- One of three beams that carry the sliding bed of a belt conveyor on a mobile robot; 600 a year.
- Spans two side plates whose inner faces are 710 mm apart. At each end come two M8 screws, one 22 mm above the other, that reach 14 mm past the plate's face. The upper one lies 11.5 mm below the bed's underside.
- The steel bed lies on top. Its M4 screws are 59 and 299 mm to either side of the middle and reach 8 mm below the bed.
- Room: 53 mm between the bed's underside and the returning belt, less 3.5 mm in the middle, where the belt has a guide rib.
- Load: 600 kg comes on from the side, so one beam may briefly take all 5,890 N, spread over 600 mm.
- The robot's mass is limited.

Taking the whole load on one beam sets the size. Spread over 600 mm of a 710 mm span, 5,890 N gives 600 N m at the middle. A 20 x 45 mm bar of 6061-T6, weakened by the M4 holes near the middle, sees about 100 MPa, well under half its yield. The 45 mm height leaves 8 mm above the returning belt and 4.5 mm above its rib.

Flat bar needs only sawing and tapping. The sawn length also sets the distance between the side plates, so all three are cut to one stop. Each end has two M8 threads, 17 mm deep; two screws stop the bar from rolling over under the belt's drag. The 20 mm width leaves 6 mm of metal on each side of them. Four M4 threads on top, 10 mm deep, hold the bed. Aluminium saves about two thirds of the mass of the same bar in steel.

The model, in CadQuery:

```python
"""Cross member."""

import cadquery as cq

HOUSING_X = 355
GROOVE_W = 8
BED_W = 350
BED_SCREW = 120
BED_X = (GROOVE_W + BED_W) / 2
MEMBER_W = 20
MEMBER_H = 45
MEMBER_SCREW = 11
PITCH = {3: 0.5, 4: 0.7, 5: 0.8, 6: 1, 8: 1.25, 10: 1.5, 12: 1.75}
BOTH = (1, -1)  # the bar's two ends, or the two screws of a pair


def drill(body, d, spots, plane, depth):
    return body.cut(cq.Workplane(plane).pushPoints(spots).circle(d / 2).extrude(-depth))


def tap(body, d, spots, plane, depth):
    """Blind tapped holes: the core runs on three pitches."""
    body = drill(body, d, spots, plane, depth)
    return drill(body, round(d - PITCH[d] + 0.01, 1), spots, plane, depth + 3 * PITCH[d])


member = cq.Workplane("XY").box(2 * HOUSING_X, MEMBER_W, MEMBER_H)
top = cq.Plane(origin=(0, 0, MEMBER_H / 2), xDir=(1, 0, 0), normal=(0, 0, 1))
for s in BOTH:
    end = cq.Plane(origin=(s * HOUSING_X, 0, 0), xDir=(0, 1, 0), normal=(s, 0, 0))
    member = tap(member, 8, [(0, k * MEMBER_SCREW) for k in BOTH], end, 17)
    member = tap(member, 4, [(s * BED_X + k * BED_SCREW, 0) for k in BOTH], top, 10)

result = member
```
